The ball screw of a dosing pump is held at its upper end by two angular contact bearings, 6 x 19 x 6 mm each. They need a housing on the pump's back plate.

Origin: the screw's axis, at the shoulder under the lower bearing. The plate's face lies 37 mm behind the axis. The bearings fill heights 0 to 12. Above them a collar and nut, then a 19 mm coupling from height 21, turn on the axis; the motor's bracket closes the space at 50. Below, a bumper's top is at −7. A sensor stands 18 mm to the left. Both bearings must be clamped without play. If the needle clogs, the screw pushes upward with 1,070 N, and the housing mustn't creep on the plate. The air is warm and may carry oil. 300 a year.

The thrust acts 37 mm off the plate: 1,070 x 0.037 = 40 N m that tries to peel the housing's lower edge away. So it has a foot 36 mm high, though the seat itself is only 14.8 mm.

Four M4 screws on a 22 mm square hold the foot. Tipping about its top edge, the lower two take about 650 N each. Two 4 mm dowels between the rows stop any creep.

Seat and foot must be square to each other, so it is milled from one 6061 block, 34 mm wide to pass the sensor. The seat is bored 18.99 mm, a light press, over a 3 mm shoulder. It is 0.2 mm shallower than the pair, so a retaining plate on two M3 screws clamps the outer rings. The upward thrust passes through that plate, 535 N to each screw. The foot is 12 mm thick, which leaves 25 mm from the axis for the coupling.

The part in CadQuery (millimetres):

```python
"""Pump bearing block. Its tall foot takes the screw's thrust to the plate by four screws and two dowels.

The screw's axis is z, and y runs to the plate. z = 0 is the block's underside, 3 mm below the shoulder from which the brief counts heights."""

import cadquery as cq

PITCH = {3: 0.5, 4: 0.7, 5: 0.8, 6: 1.0}  # ISO metric coarse
LEAD_IN = 0.5
DOWEL_D = 4
DOWEL_IN = 7
DOWEL_PAST = 1
BEARING_726 = (6, 19, 6, 10.2)
SEAT_GRIP, RING_PROUD = 0.01, 0.2  # bearing seats N7; a pair stands proud of its seat, so that the retainer clamps it
SHOULDER_T = 3
PUMP_SCREW_Y = -37
PUMP_BLOCK_W = 34
PUMP_BLOCK_D = 53
PUMP_RETAINER_SCREWS = 26
PUMP_BACK_SCREWS = 22
PUMP_FOOT_T, PUMP_FOOT_H, PUMP_FOOT_SCREWS = 12, 36, 22


def tap(spots, size, depth):
    """A blind thread over its tapping hole."""
    return spots.cboreHole(size - PITCH[size], size, depth, depth + 2 * PITCH[size])


def bearing_seat(width, depth, back, bearing, retainer_screws):
    """A block that seats a pair of bearings about z on a shoulder; its back lies at y = back."""
    length = SHOULDER_T + 2 * bearing[2] - RING_PROUD
    seat = (
        cq.Workplane("XY", origin=(0, back - depth, 0))
        .box(width, depth, length, centered=(True, False, False))
        .faces(">Z")
        .workplane(origin=(0, 0, length))
        .cboreHole(bearing[1] - 5, bearing[1] - SEAT_GRIP, length - SHOULDER_T)
        .faces(">Z")
        .edges("%CIRCLE")
        .chamfer(LEAD_IN)
    )
    screws = (
        seat.faces(">Z")
        .workplane(origin=(0, 0, length))
        .pushPoints([(-retainer_screws / 2, 0), (retainer_screws / 2, 0)])
    )
    return tap(screws, 3, 7.5)


back = -PUMP_SCREW_Y
foot = cq.Workplane("XY", origin=(0, back - PUMP_FOOT_T, 0)).box(
    PUMP_BLOCK_W, PUMP_FOOT_T, PUMP_FOOT_H, centered=(True, False, False)
)
piece = bearing_seat(PUMP_BLOCK_W, PUMP_BLOCK_D, back, BEARING_726, PUMP_RETAINER_SCREWS).union(foot)

rear = piece.faces(">Y").workplane(origin=(0, back, PUMP_FOOT_H / 2))
piece = tap(rear.rarray(PUMP_BACK_SCREWS, PUMP_FOOT_SCREWS, 2, 2), 4, 8.2)

# For pins that are pressed into the piece.
piece = (
    piece.faces(">Y")
    .workplane(origin=(0, back, PUMP_FOOT_H / 2))
    .pushPoints([(-PUMP_BACK_SCREWS / 2, 0), (PUMP_BACK_SCREWS / 2, 0)])
    .hole(DOWEL_D, DOWEL_IN + DOWEL_PAST)
)

result = piece
```
